Moving table of a screw-driven stage: it carries a fixture and takes the nut's thrust.

- Datum: runner blocks' top, table's middle; "far" is away from the drive.
- Four blocks, 34 wide, centred at ±44.45 across and ±36 along. Each has two M4 threads 26 apart across, 6.5 deep. One rail's pair needs locating; the other must find its own place.
- Their wipers end at ±62.3 along and must meet the end stops first.
- Screw 12.7 and nut body 19 across, axis 10.4 down.
- Nut bracket, 22.8 far of the middle: tenon 37.4 x 10.8, rising 9.1, with M6 threads at ±13.3. The bracket's body and the nut's flange, 41 wide, rise 2.1 and together reach from 16.45 to 34.15 far of the middle.
- Fixture: four M8 screws on a 50.8 square, 12 mm keyway along the travel, face at most 25 up.
- Switch flag: two M4 screws 20 apart, left side.
- Loads: 250 N down, 670 N along. 100 a year.

Everything that locates the table is on its underside, so I mill that side of a 6061-T6 plate first: block seats, keel, tunnel and socket. The deck with its key and holes follows from above. It is then anodised black.

The table is 127 x 114.3 mm, and 19.05 mm thick from block seats to deck. Keel and key stand out beyond that and make it 27.55 mm in all, so I start from 30 mm plate. At that length it ends 5 mm short of the wipers on each side. A keel 3.2 mm deep lies against the left blocks and leaves 0.2 mm at the right ones, so the second rail places its own blocks.

A tunnel of 25.4 mm diameter clears the nut's body, and a pocket 3 mm deep clears the bracket and flange. The socket is 38 x 11 mm and 9.1 mm deep, so the tenon can be pushed against its far wall and stand square. That leaves 3.65 mm under the M6 heads.

The key is 12 mm wide and 5.3 mm high. A relief on each side lets the fixture sit down flat. The M8 holes take wire inserts.

The model, in FreeCAD:

```python
"""Carriage. z = 0 lies on the runner blocks."""

import FreeCAD as App
import Part
from FreeCAD import Vector

PITCH = {2.5: 0.45, 3: 0.5, 4: 0.7, 5: 0.8, 6: 1.0, 10: 1.0}  # ISO threads; M10 is a fine one, not used here
CLEARANCE = {2.5: 2.7, 4: 4.5, 5: 5.5, 6: 6.6}
COUNTERBORE = {4: (8, 4.4), 5: (9.5, 5.2), 6: (11, 6.3)}  # diameter, depth
INSERT_D = 9.6
INSERT_PITCH = 1.25
INSERT_DRILL = 8.35
LEAD_IN, SMALL_LEAD_IN = 0.5, 0.3  # chamfers on the keel's edges and the socket's mouth
FLOOR_Z = 10.4  # where the rails stand; this and AXIS_Z, the screw's axis, count from the underside of the stage's base
SWITCH_M, SWITCH_THREAD, SWITCH_PITCH = 4, 8, 20  # a pair of threads on the left, for the switch flag
RAIL_X = 44.45
BLOCK_W = 34
BLOCK_H = 24
BLOCK_M = 4
BLOCK_HOLES = 26
BLOCK_SPAN = 72  # between the two blocks on a rail
CARRIAGE_W, CARRIAGE_L, CARRIAGE_T, CARRIAGE_CORNER = 127, 114.3, 19.05, 2.5
KEY_W, KEY_H, KEY_CHAMFER, RELIEF_W, RELIEF_DEPTH = 12, 5.3, 0.6, 3.3, 1.3
KEEL_H, TUNNEL_D = 3.2, 25.4  # the keel lies between the blocks, the tunnel over screw and nut
PAYLOAD_PITCH = 50.8  # four M8 threads
HANGER_M, HANGER_X, HANGER_Y = 6, 13.3, 22.8  # the screws that carry the nut bracket
PAYLOAD_THREAD = 11
FLOAT = 0.2  # the left blocks lie against the keel, the right ones take their place from their rail
POCKET_W, POCKET_L, POCKET_Y, POCKET_R, POCKET_DEPTH = 42, 32, 28, 4.5, 3  # room for the bracket and the nut's flange
SOCKET_W = 38
SOCKET_L = 11
AXIS_Z = 24
BRACKET_TOP = 19.5
KEEL_X = RAIL_X - BLOCK_W / 2
SEAT_Z = FLOOR_Z + BLOCK_H  # where the carriage lies on its blocks
SOCKET_DEPTH = AXIS_Z + BRACKET_TOP - SEAT_Z  # above the block seats
TOL = 1e-4


def grid(width, length, x=0, y=0):
    """The four corners of a rectangle about x, y."""
    return [(x + i * width / 2, y + j * length / 2) for j, i in ((-1, -1), (-1, 1), (1, 1), (1, -1))]


SIDES = (-1, 1)
BLOCKS = grid(2 * RAIL_X, BLOCK_SPAN)
BLOCK_SCREWS = [(x + side * BLOCK_HOLES / 2, y, CARRIAGE_T) for x, y in BLOCKS for side in SIDES]
PAYLOAD_HOLES = [(x, y, CARRIAGE_T) for x, y in grid(PAYLOAD_PITCH, PAYLOAD_PITCH)]
HANGERS = [(side * HANGER_X, HANGER_Y, CARRIAGE_T) for side in SIDES]
FLAG_HOLES = [(-CARRIAGE_W / 2, side * SWITCH_PITCH / 2, CARRIAGE_T / 2) for side in SIDES]
DOWN = Vector(0, 0, -1)


def chamfered(left, right, low, high, corners):
    """A rectangle's outline, anticlockwise from the lower left, with those chamfers on its corners."""
    a, b, c, d = corners
    points = [(left, low + a), (left + a, low), (right - b, low), (right, low + b), (right, high - c), (right - c, high), (left + d, high), (left, high - d)]
    return list(dict.fromkeys(points))


CARRIAGE_OUTLINE = chamfered(-CARRIAGE_W / 2, CARRIAGE_W / 2, -CARRIAGE_L / 2, CARRIAGE_L / 2, [CARRIAGE_CORNER] * 4)


def tap_drill(m):
    return INSERT_DRILL if m == INSERT_D else round(m - PITCH[m], 2)


def drill_depth(m, thread):
    """How deep the tap drill goes at full diameter under a blind thread."""
    return thread + 2.5 * PITCH.get(m, INSERT_PITCH)


def stepped(places, direction, drill_d, depth, bore_d, bore_depth):
    """Cutters for a hole with a wider mouth, at each place."""
    cutters = []
    for place in places:
        drill = Part.makeCylinder(drill_d / 2, depth, Vector(*place), direction)
        bore = Part.makeCylinder(bore_d / 2, bore_depth, Vector(*place), direction)
        cutters.append(drill.fuse(bore))
    return cutters


def tapped(places, direction, m, thread):
    """Cutters for a blind tapped hole at each place."""
    return stepped(places, direction, tap_drill(m), drill_depth(m, thread), m, thread)


def counterbored(places, m):
    """Cutters for a hole that sinks a socket cap screw, at each place."""
    return stepped(places, DOWN, CLEARANCE[m], CARRIAGE_T + KEEL_H, *COUNTERBORE[m])


def centred_box(width, length, low, high, y=0):
    return Part.makeBox(width, length, high - low, Vector(-width / 2, y - length / 2, low))


def rounded_box(width, length, low, high, y, radius):
    """A box with rounded upright edges."""
    box = centred_box(width, length, low, high, y)
    upright = [e for e in box.Edges if abs(e.CenterOfMass.z - (low + high) / 2) < TOL]
    return box.makeFillet(radius, upright)


outline = [Vector(x, y, 0) for x, y in CARRIAGE_OUTLINE]
plate = Part.Face(Part.makePolygon(outline + outline[:1])).extrude(Vector(0, 0, CARRIAGE_T))

# reliefs let a fixture sit down over the key
relief_z = CARRIAGE_T - RELIEF_DEPTH
relief = centred_box(KEY_W + 2 * RELIEF_W, CARRIAGE_L, relief_z, CARRIAGE_T)
key = centred_box(KEY_W, CARRIAGE_L, relief_z, CARRIAGE_T + KEY_H)
key = key.makeChamfer(KEY_CHAMFER, [e for e in key.Edges if e.CenterOfMass.z > CARRIAGE_T + KEY_H - TOL])

keel = Part.makeBox(2 * KEEL_X - FLOAT, CARRIAGE_L, KEEL_H, Vector(-KEEL_X, -CARRIAGE_L / 2, -KEEL_H))
keel = keel.makeChamfer(LEAD_IN, [e for e in keel.Edges if e.CenterOfMass.z < -KEEL_H + TOL and abs(e.CenterOfMass.y) < TOL])

carriage = plate.cut(relief).multiFuse([key, keel]).removeSplitter()

tunnel = Part.makeCylinder(TUNNEL_D / 2, CARRIAGE_L, Vector(0, -CARRIAGE_L / 2, AXIS_Z - SEAT_Z), Vector(0, 1, 0))
carriage = carriage.cut(tunnel)
carriage = carriage.cut(rounded_box(POCKET_W, POCKET_L, -KEEL_H, POCKET_DEPTH, POCKET_Y, POCKET_R))
carriage = carriage.cut(rounded_box(SOCKET_W, SOCKET_L, POCKET_DEPTH, SOCKET_DEPTH, HANGER_Y, POCKET_R))
mouth = [
    e
    for e in carriage.Edges
    if all(abs(v.Z - POCKET_DEPTH) < TOL for v in e.Vertexes)
    and abs(e.CenterOfMass.x) < SOCKET_W / 2 + TOL
    and abs(e.CenterOfMass.y - HANGER_Y) < SOCKET_L / 2 + TOL
]
carriage = carriage.makeChamfer(SMALL_LEAD_IN, mouth)

holes = tapped(FLAG_HOLES, Vector(1, 0, 0), SWITCH_M, SWITCH_THREAD)
holes += counterbored(BLOCK_SCREWS, BLOCK_M)
holes += counterbored(HANGERS, HANGER_M)
holes += tapped(PAYLOAD_HOLES, DOWN, INSERT_D, PAYLOAD_THREAD)
for hole in holes:
    carriage = carriage.cut(hole)

result = carriage.removeSplitter()
Part.show(result)
```
